Two cable sockets of a robot arm, one M17 × 1 for power and one M12 × 1 for signals, need a carrier that closes the window in the arm's foot. From the window's centre, the sockets sit 13.5 mm to the left (M17) and right (M12). Each thread has a flat 0.8 mm deep on its right side, a front flange 4 mm wider than the thread, and a nut behind. The window is 53 × 26 mm with 12 mm corners, in a flat face 64 mm wide that reaches 22 mm above the centre and 20 mm below. M3 threads wait at ±22 and ±14.5 mm. Staff tighten and pull the plugs by hand, so the sockets must not turn. Indoor use, 1,000 a year.

A flat piece with shaped holes is a laser job, with no tool to pay for. I choose 2 mm 5052 sheet, tumbled to take off the edges and anodised.

At 60 × 38 mm with 5 mm corners, the panel overlaps the window by 3.5 mm at the ends and 6 mm above and below, and stays on the flat face. Four 3.4 mm holes take the M3 screws.

The socket holes are 17.3 and 12.3 mm across, each with a flat. The flat leaves 0.15 mm to the one on the thread, so the socket cannot spin when its nut or plug is tightened. Cutting it costs nothing extra. Between the two holes 13 mm of sheet remains, enough to keep the panel stiff when a plug is pulled.

The part in FreeCAD (millimetres):

```python
"""Socket panel."""

import FreeCAD as App
import Part
from FreeCAD import Vector

CLEAR = {2.5: 2.9, 3: 3.4, 4: 4.5, 5: 5.5, 6: 6.6}
PANEL_SIZE = (60, 38)
PANEL_T = 2
PANEL_SCREWS = [(x, y) for x in (-22, 22) for y in (-14.5, 14.5)]
SOCKET_SPOTS = [(-13.5, 0), (13.5, 0)]
POWER_D, SIGNAL_D, SOCKET_FLAT = 17, 12, 0.8  # neither plug fits the other's socket, and a flat keeps each socket from turning


def flatted(d):
    """The outline of a socket's thread, or of its hole."""
    outline = Part.makeCylinder(d / 2, PANEL_T)
    flat = Part.makeBox(2 * SOCKET_FLAT, d, PANEL_T, Vector(d / 2 - SOCKET_FLAT, -d / 2, 0))
    return outline.cut(flat)


length, width = PANEL_SIZE
panel = Part.makeBox(length, width, PANEL_T, Vector(-length / 2, -width / 2, 0))
corners = [e for e in panel.Edges if abs(e.CenterOfMass.z - PANEL_T / 2) < 1e-6]
panel = panel.makeFillet(5, corners)

holes = [Part.makeCylinder(CLEAR[3] / 2, PANEL_T, Vector(x, y, 0)) for x, y in PANEL_SCREWS]
for (x, y), d in zip(SOCKET_SPOTS, (POWER_D, SIGNAL_D)):
    holes.append(flatted(d + 0.3).translated(Vector(x, y, 0)))
panel = panel.cut(holes)

result = panel
Part.show(result)
```
